In the small joints of a robot arm, loose wires run through a steel tube and leave through the output hub, where they turn aside. They twist by up to a full turn each way and must not chafe there.

- The hub's bore is 10 mm in diameter from its outer end, for 4 mm in two of the joints and 6 mm in the third, then steps up to 11 mm. The step is the datum.
- The steel tube lies in the 11 mm part. It is 8.4 mm inside, and its end must be stopped 2.5 mm from the step.
- Wires, and the plugs on one end of them, pass through; nothing may narrow the tube's 8.4 mm by more than 0.1 mm.
- The part must stay put without screws or glue, as there is no room for either.
- Wire insulation is PTFE. Each arm has three such joints, which makes 1,500 a year.

Wires that twist against a metal edge wear through, so the mouth of the hub gets a lining. Acetal is smooth and hard enough to hold a press fit, and it turns cleanly from rod.

The bore is turned to the tube's 8.4 mm, and the press fit closes the neck by less than 0.1 mm, so plugs meet no real step. That leaves a wall of 0.83 mm in the hub's narrow bore. The neck is 10.06 mm outside: the 0.06 mm of interference holds it without screws or glue. It is as long as the hub's narrow bore, so there are two bushes: one with a 4 mm neck for two of the joints, and one with a 6 mm neck for the third. There a 4 mm neck would end 2 mm short of the mouth and leave the metal edge bare, while a 6 mm neck would stick out by 2 mm in the other two. Pressed home, the right bush ends flush with the mouth, so a mix-up shows. A year takes 1,000 short ones and 500 long ones. The model below is the short one; with `j = ROLLER` in place of `j = SMALL`, the same program builds the long one.

Behind the neck is a collar, 10.9 mm in diameter and 2.5 mm long. It does two jobs. It rests on the hub's step, so the bush can't be pulled out with the wires, and its other face is the stop for the steel tube. At 0.1 mm under the 11 mm bore it slides in freely. Both ends of the wire bore have broken edges.

The part in build123d (millimetres):

```python
"""Cable bush wrist. Keeps the wires off the metal where they turn aside. Its collar lies on the step in the hub, and is the cable tube's stop. The step is at z = 1.5, or 3.5 for the long neck, and z runs inward, from the hub's mouth toward the tube."""

import math
from types import SimpleNamespace as Sizes
from build123d import *

PITCH_OF = {2: 0.4, 2.5: 0.45, 3: 0.5, 4: 0.7, 5: 0.8, 6: 1, 8: 0.5, 16: 1.5}  # M8 and M16 are fine threads
CLEAR = {2: 2.4, 2.5: 2.7, 3: 3.4, 4: 4.5, 5: 5.5, 6: 6.6, 8: 9}
SUNK_HEAD = 2.24  # ISO 10642 head, in thread diameters
SLIDE = 0.1  # off the collar's diameter, where it enters the hub's bore
LEAD_IN = 0.4
SHIM = 0.2  # as drawn; a bearing's shim is chosen by the bearing's measured width


def joint(**sizes):
    """A joint module. Its stations lie along z, inward from the output face."""
    j = Sizes(**sizes)
    j.ring0, j.roller0 = 1, 6
    j.roller1 = j.roller0 + j.roller[2]
    j.tube0, j.cup0 = j.roller1 - 10, j.roller1 + j.disc
    j.spline0 = j.cup0 + j.cup
    j.shaft0, j.spline1 = j.spline0 - 3.4, j.spline0 + j.spline
    j.seal0, j.case0 = j.spline1 + SPLINE_STEP + 0.1, j.spline1 + 4
    j.spring0 = j.seal0 + j.shaft_seal[2] + LEDGE
    j.front0 = j.spring0 + j.spring.fitted
    j.front1 = j.front0 + j.ball[2]
    j.rotor0, j.stack0 = j.front1 + 0.7, j.front1 + 1.2
    j.stack1 = j.stack0 + j.stack
    j.rotor1, j.back, j.floor = j.stack1 + 0.5, j.stack1 + 2, j.stack1 + j.winding + 0.8
    j.rear0 = j.back + LEDGE + SHIM
    j.rear1 = j.rear0 + j.ball[2]
    j.case1 = j.rear1 + BRAKE_SPIGOT
    j.brake_length = BRAKE_COIL + BRAKE_STAGE * j.discs
    j.brake1 = j.case1 + j.brake_length
    j.spigot0, j.steady0, j.motor_ring = j.brake1 - BRAKE_COIL - 0.6, j.brake1 - 1.5, j.brake1 + 0.3
    j.shaft1, j.steady1, j.output_ring = j.steady0 - j.tube_seal[2] - 0.3, j.steady0 + j.steady[2], j.motor_ring + RING_WIDTH + RING_GAP
    j.deck = j.brake1 + BRACKET
    j.board0 = j.deck + STANDOFF
    j.mouth = j.gear + 0.5  # the housing's bore
    j.tail = j.ball[0] - 1  # both ends of the motor shaft
    return j


BRAKE_COIL, BRAKE_STAGE, BRAKE_SPIGOT = 8, 5, 1.5  # a stage is a disc and its plate
BRACKET = 3
STANDOFF = 7
RING_WIDTH, RING_GAP = 3, 2.2  # encoder rings
SPLINE_STEP, HUB_PILOT, LEDGE = 1.5, 2.5, 0.8
BUSH_NECK, BUSH_COLLAR, BUSH_INTERFERENCE = 10, 2.5, 0.06
WRIST_TAIL = dict(family="wrist", ball=(15, 24, 5), ball_name="6802", ball_split=17.9, steady=(10, 15, 4), steady_name="6700", tube=(10, 8.4), shaft_bore=11, flats=13.3, spigot=13,
                  shaft_seal=(15, 21, 3), tube_seal=(10, 14, 3), spring=Sizes(outside=23.6, bore=19.6, strip=0.3, waves=3, free=2.8, fitted=1.5, newtons=35),
                  brake=42, brake_circle=36, small=2.5, encoder=(17, 20), board=58, board_flat=22, post_circle=51, grommet=(3, 9, 11), circlip=(13.4, 1.1, 1, 2.1, 3.5, 1.7))
SMALL = joint(name="17", drive="wrist", nose=60, size=17, ratio=100, gear=60, teeth=43.2, spline=6.5, spline_pilot=47, spline_bolts=(54, 3, 20), cup=21.4, boss=(27.2, 11, 3.6), cup_bolts=(18, 4, 16), cup_washer=3, disc=3.5,
              roller=(25, 41, 8), shoulder=(36, 2.5), seal=(30, 37, 4), clamp_bolts=(50, 3, 10), flange=(70.6, 30, 34), flange_bolts=(66, 2.5, 10), band=(73.6, 27),
              pilot=13, hub_bolts=(19, 3, 14), hub_count=6, dowel=2, web=7, washer=38.5, stator=43, air=28, rotor_bore=19, stack=14, winding=3.5, rim=2, groove=6.5,
              case=(47.6, 4), discs=1, notch=6.4, tab=None, **WRIST_TAIL)
# One joint has an output bearing that is 2 wider, which makes its hub's narrow bore 2 longer
ROLLER = Sizes(tube0=SMALL.tube0 + 2, boss=SMALL.boss, tube=SMALL.tube)


def half_section(points):
    """The sketch of a revolved body, from (radius, z) points."""
    return Face(Wire.make_polygon([(r, 0, z) for r, z in points]))


def steps(start, *lands):
    """One side of a turned piece, from its start along (diameter, z where it ends) lands."""
    points = []
    for d, end in lands:
        points += [(d / 2, start), (d / 2, end)]
        start = end
    return points


def turned(outside, inside):
    """The half section of a turned ring, with a lead-in on every outer corner."""
    corners, points = [Vector(*p) for p in outside + inside[::-1]], []
    for a, b, c in zip(corners[-1:] + corners, corners, corners[1:] + corners):
        size = min(LEAD_IN, math.floor(4 * min((a - b).length, (c - b).length)) / 10)
        points += [b + (a - b).normalized() * size, b + (c - b).normalized() * size] if size and (b - a).cross(c - b).Z > 0 else [b]
    return [(round(p.X, 3), round(p.Y, 3)) for p in points]


def drill(patterns):
    """Cuts hole patterns into the part that is being built."""
    for h in patterns:
        r = h.d / 2
        side = [(r, 0), (r, h.depth), (0, h.depth)]
        if h.kind == "tapped":
            core, deep = r - PITCH_OF[h.d] / 2, h.depth + 2.5 * PITCH_OF[h.d]
            side[2:] = [(core, h.depth), (core, deep), (0, deep + 0.36 * core)]
        if h.kind == "blind":
            side[2:] = [(0, h.depth + 0.6 * r)]
        if h.kind == "reamed":
            side[2:] = [(r - 0.1, h.depth), (r - 0.1, h.depth + 0.6), (0, h.depth + 0.6 + 0.36 * r)]
        if h.kind == "sunk":
            side = [(SUNK_HEAD * r, 0), (CLEAR[h.d] / 2, SUNK_HEAD * r - CLEAR[h.d] / 2), (CLEAR[h.d] / 2, h.depth), (0, h.depth)]
        cutter = Solid.revolve(half_section([(0, 0), *side]), 360, Axis.Z)
        with Locations(*[Plane(p, z_dir=h.along) for p in h.places]):
            add(cutter, mode=Mode.SUBTRACT)


def cable_bush_section(j):
    return turned(steps(-HUB_PILOT, (BUSH_NECK + BUSH_INTERFERENCE, j.tube0 - BUSH_COLLAR), (j.boss[1] - SLIDE, j.tube0)), steps(-HUB_PILOT, (j.tube[1], j.tube0)))


j = SMALL  # the bush with the 4 mm neck; ROLLER gives the one with the 6 mm neck
section = cable_bush_section(j)
patterns = ()

with BuildPart() as piece:
    revolve(half_section(section), Axis.Z)
    drill(patterns)

result = piece.part
```
